- Sits under a transformer's cover and insulates the neutral stem's nut from the earthed steel, while passing on the nut's force.
- Datum: underside of the cover, measured downward; hole 56 mm.
- Above: a board cushion, 53 mm inside and 86 mm outside, with its lower face at 3 mm.
- Through the hole comes the upper insulator's spigot, 52 mm across, ending at 8 mm.
- Below: a cushion 62 mm across, with its top face at 37 mm, and under it the nut, 46 mm across the flats.
- On the axis: a 30 mm threaded stem.
- Force: about 9 kN of steady compression from the tightened nut.
- Surroundings: transformer oil up to 105 °C.
- Quantity: 400 a year.

The load is mostly compression in hot oil, which suits porcelain: it insulates and doesn't creep under the nut. The cushions above and below spread the load over its fired faces.

The ring is 34 mm high, the distance between the two cushions, and 86 mm across like the upper one. A socket 56 mm wide and 8 mm deep takes the upper insulator's spigot with 2 mm all round and 3 mm below it. The force therefore goes through the rim and never through the spigot. The rim's flat is about 2,800 mm², so 9 kN presses it with 3.2 MPa. The nut's round face covers only about 790 mm² of the ring, which makes 11 MPa there.

The bore is 33 mm, 1.5 mm clear of the stem all round. The lower outer edge has an 8 mm radius, which still leaves a flat 70 mm across for the 62 mm cushion.

The model, in CadQuery:

```python
"""Neutral lower ring, the way up that it is fitted. z = 0 is its lower face, 37 mm below the cover's underside, and z runs upward."""

import cadquery as cq

BASE_H = 100
PAN_H = 175
PANEL_H = 900
PANEL_LAP = 10
PANEL_Z = BASE_H + PAN_H - PANEL_LAP
COLLAR_Z = PANEL_Z + PANEL_H - PANEL_LAP
COLLAR_H = 67
RIM_Z = COLLAR_Z + COLLAR_H
RIM_T = 8
RIM_TOP = RIM_Z + RIM_T
STOP = 5
FIBRE_T = 1  # cushion between metal and porcelain
COVER_T = 8
COVER_Z = RIM_TOP + STOP
stem, hole, foot, nut_h = 30, 56, 86, 15
LINER_T = 3
BAR_T = 6
LINK_Z = 1176  # height above the ground of the underside of the copper connector, which lies under the nut

bore = stem / 2 + 1.5
height = COVER_Z - LINER_T - (LINK_Z + BAR_T + nut_h + FIBRE_T)

result = (
    cq.Workplane("XY")
    .circle(foot / 2)
    .extrude(height)
    .faces("<Z")
    .edges()
    .fillet(8)
    .faces(">Z")
    .edges()
    .fillet(2)
    .faces(">Z")
    .workplane()
    .cboreHole(2 * bore, hole, COVER_T)
)
```
